At the bottom of each front leg of a field robot, one piece joins the leg to the wheel drive. Take the axle's axis and the leg's middle plane as datum. The leg is square tube, 50 mm outside and 46 inside, and ends 62 above the axis. On the wheel side a bearing housing bolts on, 25 from the middle plane, with a 73.95 pilot 3 long and four M6 screws on a 92 circle. A motor 72 in diameter passes through to the other side, where a tube of 95 outside and 91 inside encloses it. A 7 mm cable with a 16 mm plug comes down inside the leg and turns inboard over the motor, 41 above the axis. The wheel puts 1,210 N upward 100 outboard, and 304 N fore or aft and 136 N sideways at the ground, 230 below the axis. Wet soil and crop surround it; 40 a year.

Everything here meets at right angles round one bore, so I mill it from 50 mm 6061 plate, as thick as the leg is wide, and anodise it.

A 104 mm disc carries the drive. Its 74 bore takes the housing's pilot and lets the motor through. The far side has a recess of 95.5, 8 deep, in which the tube is bonded.

Upward, a neck leads to a spigot 45.6 square and 60 long, which slides into the leg with 0.4 mm of play. M8 cross threads at two heights hold it from front and back. Its 28 mm bore leaves 8.8 mm of wall, about one diameter of thread.

The cable sets the rest. A 22 mm passage through the neck lets the plug by, and a 14 mm notch beside the bore gives the cable 9.5 mm above the motor.

The model, in FreeCAD:

```python
"""Leg foot. The origin is where the axle's axis meets the leg's middle plane; z runs outboard along the axle, and y, here called FORE, points up the leg."""

import math

import FreeCAD as App
import Part
from FreeCAD import Vector

LEAD_IN = 0.5
LEG = 50
FOOT_R, FOOT_NECK, FOOT_BORE, SPIGOT, SPIGOT_L, SPIGOT_R, SPIGOT_BORE = 52, 62, 74, 45.6, 60, 3, 28
FOOT_SCREWS, FOOT_PCD, CAN_RECESS, CAN_SEAT = (15, 42), 92, 8, 95.5
FOOT_PASSAGE = 22
FOOT_NOTCH = 14
FOOT_NOTCH_Y = 38.5
RIGHT, FORE = Vector(1, 0, 0), Vector(0, 1, 0)


def foot_outline():
    r = 10
    x = LEG / 2
    cx = x + r
    cy = math.sqrt((FOOT_R + r) ** 2 - cx ** 2)
    angle = math.atan2(cy, cx)
    tx, ty = FOOT_R * math.cos(angle), FOOT_R * math.sin(angle)
    mx, my = cx - r * math.cos(angle / 2), cy - r * math.sin(angle / 2)
    edges = [
        Part.LineSegment(Vector(-x, FOOT_NECK, 0), Vector(-x, cy, 0)),
        Part.Arc(Vector(-x, cy, 0), Vector(-mx, my, 0), Vector(-tx, ty, 0)),
        Part.Arc(Vector(-tx, ty, 0), Vector(0, -FOOT_R, 0), Vector(tx, ty, 0)),
        Part.Arc(Vector(tx, ty, 0), Vector(mx, my, 0), Vector(x, cy, 0)),
        Part.LineSegment(Vector(x, cy, 0), Vector(x, FOOT_NECK, 0)),
        Part.LineSegment(Vector(x, FOOT_NECK, 0), Vector(-x, FOOT_NECK, 0)),
    ]
    return Part.Face(Part.Wire([e.toShape() for e in edges]))


outline = foot_outline()
outline.translate(Vector(0, 0, -LEG / 2))
foot = outline.extrude(Vector(0, 0, LEG))

spigot = Part.makeBox(SPIGOT, SPIGOT_L, SPIGOT, Vector(-SPIGOT / 2, FOOT_NECK, -SPIGOT / 2))
spigot = spigot.makeFillet(SPIGOT_R, [e for e in spigot.Edges if abs(e.Length - SPIGOT_L) < 1e-6])
end = FOOT_NECK + SPIGOT_L
spigot = spigot.makeChamfer(LEAD_IN, [e for e in spigot.Edges if abs(e.CenterOfMass.y - end) < 1e-6])
foot = foot.fuse(spigot).removeSplitter()

holes = [
    Part.makeCylinder(FOOT_PASSAGE / 2, end, Vector(0, 0, 0), FORE),
    Part.makeCylinder(SPIGOT_BORE / 2, SPIGOT_L - 5, Vector(0, FOOT_NECK + 5, 0), FORE),
    Part.makeCylinder(FOOT_BORE / 2, LEG, Vector(0, 0, -LEG / 2)),
    Part.makeCylinder(FOOT_NOTCH / 2, LEG / 2, Vector(0, FOOT_NOTCH_Y, -LEG / 2)),
    Part.makeCylinder(CAN_SEAT / 2, CAN_RECESS, Vector(0, 0, -LEG / 2)),
]
for i in range(4):
    a = math.radians(45 + 90 * i)
    holes.append(Part.makeCylinder(3, 14, Vector(FOOT_PCD / 2 * math.cos(a), FOOT_PCD / 2 * math.sin(a), LEG / 2 - 14)))
for z in FOOT_SCREWS:
    holes.append(Part.makeCylinder(4, LEG, Vector(-LEG / 2, FOOT_NECK + z, 0), RIGHT))
for hole in holes:
    foot = foot.cut(hole)

result = foot.removeSplitter()
Part.show(result)
```
